- The middle tube of a closed servo motor. It holds the stator, sheds its heat to still air and joins two end castings 196 mm apart.
- Datum: front seat; depths run rearward.
- Front casting: 140 mm square, with a 128 mm bore 6.5 mm deep. Rear casting: 121 mm spigot, 8 mm long, with its own O-ring.
- Stator: steel laminations, 120 ±0.055 mm across, 112 mm long, from 36 mm deep. Winding heads up to 114.8 mm across at each end, which pass the pin on the way in; they are then potted to 30 mm long, 118 mm across in front and 119.8 mm behind.
- A 4 × 14 mm pin at 116 mm depth and 162 degrees keys the stator; its inner end lies 57.5 mm from the axis.
- Four M5 screws run through at (±56.5, ±40.5). A 76 × 43 mm nameplate is glued to one side.
- 43 N m peak must pass from stator to tube at 100 °C.
- IP65; 5,000 a year.

One section over the whole length points to an extrusion. 6063 conducts heat well and takes a profile with screw channels, so no 200 mm holes are drilled. Raised flats reach the full 140 mm, and ribs beside the corners house the 6 mm channels with at least 3 mm of wall.

Aluminium outgrows the steel stack by 0.11 mm at 100 °C, so the bore is 119.8 mm, 0.2 mm under the stack. About 0.02 mm remains in the loosest warm pair. That still gives roughly 1.2 MPa of pressure and some 450 N m of friction, before the stack's own give is taken off. Cold, at the tightest limits, the wall carries up to 0.27 / 120 × 69,000 = 155 MPa on average, not far below the 170 MPa yield of 6063-T6. Beside the flats the wall is only 6.8 mm thick, against some 10 mm on average, so on a rigid stack it would reach about 155 × 10 / 6.8 = 230 MPa there. But the stack gives too: behind its slots it is a steel ring 7 mm thick, which takes 10 × 69 / (10 × 69 + 7 × 200), or about a third, of the misfit. That leaves some 230 × 0.67 = 154 MPa beside the flats, only a tenth under the yield. Should a corner of the groove yield all the same, the stack limits its stretch. The pressure is about 154 × 6.8 / 60 = 17 MPa, of which warming to 100 °C takes 0.11 / 0.27, or two fifths.

The bore steps from 118 mm in front to 119.8 and then 121 mm, so the stack drops in from the rear and lands on a shoulder. The front end is turned to a spigot with an O-ring groove.

CAD program (build123d, mm):

```python
"""Housing."""

import math
from build123d import *

LEAD = 0.5  # lead-in chamfers
FRAME = 140
FLANGE_T = 14
FRONT_PILOT_D, FRONT_PILOT_L = 128, 6
HOUSING_L = 196
FLAT_W = 51
GROOVE_FLOOR, RIB_CREST, RIB_FROM, RIB_TO, CORNER_FLOOR = 61, 63.5, 35, 46.5, 54.5
HOUSING_BORE = 118  # as extruded
REAR_PILOT_D = 121
PILOT_PLAY = 0.08
RING_MOUTH = 1.7  # a pilot bore's mouth is so much wider, and takes in the free O-ring
TIE_AT = (56.5, 40.5)
TIE_HOLE = 6
PIN_X, PIN_ANGLE, PIN_D, PIN_L = 130, 162, 4, 14  # guides the stack into the hot housing, and clocks it
PIN_HOLE = PIN_D - 0.02
SPOT_D, SPOT_R, SPOT_SHIFT = 16, 71.5, 5
STACK_L = 112
STACK_X = 50
STATOR_D = 120
SHRINK = 0.2
ON_BASE = (Align.CENTER, Align.CENTER, Align.MIN)


def polar(radius, angle):
    return radius * math.cos(math.radians(angle)), radius * math.sin(math.radians(angle))


def corners(x, y):
    return [(x, y), (-x, y), (-x, -y), (x, -y)]


def half_section(*contour):
    """The closed half section through (diameter, z) points, to revolve about z."""
    with BuildSketch(Plane.XZ) as section:
        Polygon(*[(d / 2, z) for d, z in contour], align=None)
    return section.sketch


def core_of(contour):
    """The half section between a contour and the axis."""
    return half_section((0, contour[0][1]), *contour, (0, contour[-1][1]))


def rounded_outline(points):
    """A face through (x, y, corner radius) points."""
    with BuildSketch() as outline:
        Polygon(*[p[:2] for p in points], align=None)
        for radius in sorted({p[2] for p in points} - {0}):
            fillet([v for v in outline.vertices() if any(p[2] == radius and math.dist(p[:2], (v.X, v.Y)) < 1e-4 for p in points)], radius)
    return outline.sketch


def ring_groove(d, depth, width, z):
    """A groove about z in a shaft's contour, running toward +z."""
    return [(d, z - width / 2), (d - 2 * depth, z - width / 2), (d - 2 * depth, z + width / 2), (d, z + width / 2)]


TIE_SCREWS = corners(*TIE_AT)
TIE_CHANNELS = TIE_SCREWS + corners(*TIE_AT[::-1])


def housing_outline(inset=0.0):
    """(x, y, radius): four raised flats, and two ribs beside each recessed corner."""
    flat, edge, floor, crest = FRAME / 2 - inset, FLAT_W / 2 - inset, GROOVE_FLOOR - inset, RIB_CREST - inset
    start, end = RIB_FROM + inset, RIB_TO - inset
    eighth = [(CORNER_FLOOR - inset / 2, end, 1), (crest, end, 3.5), (crest, start, 1.2), (floor, start, 1), (floor, edge + 0.25, 1.5), (flat, edge, 1.5)]
    quarter = eighth[::-1] + [(y, x, r) for x, y, r in eighth]
    return [(x * c - y * s, x * s + y * c, r) for c, s in ((1, 0), (0, 1), (-1, 0), (0, -1)) for x, y, r in quarter]


PILOT_GROOVE = (1.5, 2.65)  # depth and width for a 2 mm O-ring
FRONT_RING_Z = -3
FRONT_SPIGOT_D = FRONT_PILOT_D - PILOT_PLAY
HOUSING_SPIGOT = [(FRONT_SPIGOT_D - 2 * LEAD, -FRONT_PILOT_L), (FRONT_SPIGOT_D, LEAD - FRONT_PILOT_L), (FRONT_SPIGOT_D, 0)]
STATOR_SEAT_Z = STACK_X - FLANGE_T
HOUSING_BORES = [(REAR_PILOT_D + RING_MOUTH, HOUSING_L), (REAR_PILOT_D, HOUSING_L - 2.3), (REAR_PILOT_D, STATOR_SEAT_Z + STACK_L + 3), (STATOR_D - SHRINK, STATOR_SEAT_Z + STACK_L + 1), (STATOR_D - SHRINK, STATOR_SEAT_Z), (HOUSING_BORE, STATOR_SEAT_Z)]
SPOT = Plane(origin=(*polar(SPOT_R, PIN_ANGLE), PIN_X - FLANGE_T), x_dir=(0, 0, 1), z_dir=(*polar(1, PIN_ANGLE), 0))

with BuildPart() as housing:
    with BuildSketch(Plane.XY.offset(-FRONT_PILOT_L)):
        add(rounded_outline(housing_outline()))
        Circle(HOUSING_BORE / 2, mode=Mode.SUBTRACT)
        with Locations(*TIE_CHANNELS):
            Circle(TIE_HOLE / 2, mode=Mode.SUBTRACT)
    extrude(amount=HOUSING_L + FRONT_PILOT_L)
    revolve(half_section(*HOUSING_SPIGOT[:2], *ring_groove(FRONT_SPIGOT_D, *PILOT_GROOVE, FRONT_RING_Z), HOUSING_SPIGOT[2], (2 * FRAME, 0), (2 * FRAME, -FRONT_PILOT_L)), Axis.Z, mode=Mode.SUBTRACT)
    revolve(core_of(HOUSING_BORES), Axis.Z, mode=Mode.SUBTRACT)
    with Locations(SPOT):
        with Locations((0, SPOT_SHIFT)):
            Cylinder(SPOT_D / 2, 10, align=ON_BASE, mode=Mode.SUBTRACT)
        Cylinder(PIN_HOLE / 2, 2 * PIN_L, mode=Mode.SUBTRACT)

result = housing.part
```
